- Keeps fingers out of the side window of a bracket, where a rod coupling moves 30 mm.
- Datum: the bracket's lower edge; x is measured from the rod axis.
- Mounting face: upright at x = 47.5 mm, from 0 to 12 mm high, with two M3 holes 30 mm apart at 6 mm.
- The window starts above that face and is 60 mm wide between two side walls. The walls' edges start flush with that face, stand out to x = 65.5 mm between 31.5 and 44 mm high, and from there up slope back at about 45°.
- The top of the window is a flat underside that rises outwards at 45° and is 44 mm high at x = 0.
- The coupling reaches out to x = 17.5 mm.
- No gap over 4 mm. It must come off for service, in a dry clean room.
- 400 a year.

Nothing but a hand loads this cover, so 2 mm 5052 aluminium sheet is stiff enough. It is cut by laser, bent once and tumbled to take off the edges.

The upright leg is 54 mm long and starts 1 mm above the bracket's lower edge. There a 45° bend turns the last 24 mm inwards. This lip follows the sloping edges of the side walls and meets the underside square on, with about 3.4 mm left between them. At 56 mm wide, the guard leaves 2 mm at each wall. Both gaps are within 4 mm, and the lip stays well outside the coupling.

The bend has a 3 mm inside radius, and the four corners are rounded by 3 mm. Two 3.4 mm holes, 5 mm from the lower edge, take the M3 screws. They are far from the bend, so bending doesn't pull them out of shape.

CAD program (FreeCAD, mm):

```python
"""Guard, lying on its outer face.

x runs up the guard from its lower edge, which is 1 mm above the bracket's.
z runs inwards from the outer face; the rod axis is at z = 49.5.
"""

from math import cos, radians, sin, tan
import FreeCAD as App
import Part
from FreeCAD import Vector

SLOPE = 45
GUARD_W = 56
GUARD_T = 2
GUARD_LEG = 54
GUARD_LIP = 24
GUARD_R = 3
GUARD_CORNER = 3
GUARD_HOLE, GUARD_HOLES = 3.4, ((5, -15), (5, 15))

c, s = cos(radians(SLOPE)), sin(radians(SLOPE))
tip = (GUARD_LEG + GUARD_LIP * c, GUARD_LIP * s)
inner = (GUARD_LEG - GUARD_T * tan(radians(SLOPE / 2)), GUARD_T)


def nearest_edge(shape, point):
    return min(shape.Edges, key=lambda e: e.CenterOfMass.distanceToPoint(point))


profile = [
    (0, 0),
    (GUARD_LEG, 0),
    tip,
    (tip[0] - GUARD_T * s, tip[1] + GUARD_T * c),
    inner,
    (0, GUARD_T),
    (0, 0),
]
wire = Part.makePolygon([Vector(x, -GUARD_W / 2, z) for x, z in profile])
guard = Part.Face(wire).extrude(Vector(0, GUARD_W, 0))

# bend, inside and outside
guard = guard.makeFillet(GUARD_R, [nearest_edge(guard, Vector(inner[0], 0, inner[1]))])
guard = guard.makeFillet(GUARD_R + GUARD_T, [nearest_edge(guard, Vector(GUARD_LEG, 0, 0))])

# corners at both ends
corners = [e for e in guard.Edges if abs(e.Length - GUARD_T) < 1e-4]
guard = guard.makeFillet(GUARD_CORNER, corners)

holes = [Part.makeCylinder(GUARD_HOLE / 2, GUARD_T, Vector(x, y, 0)) for x, y in GUARD_HOLES]
result = guard.cut(holes)
Part.show(result)
```
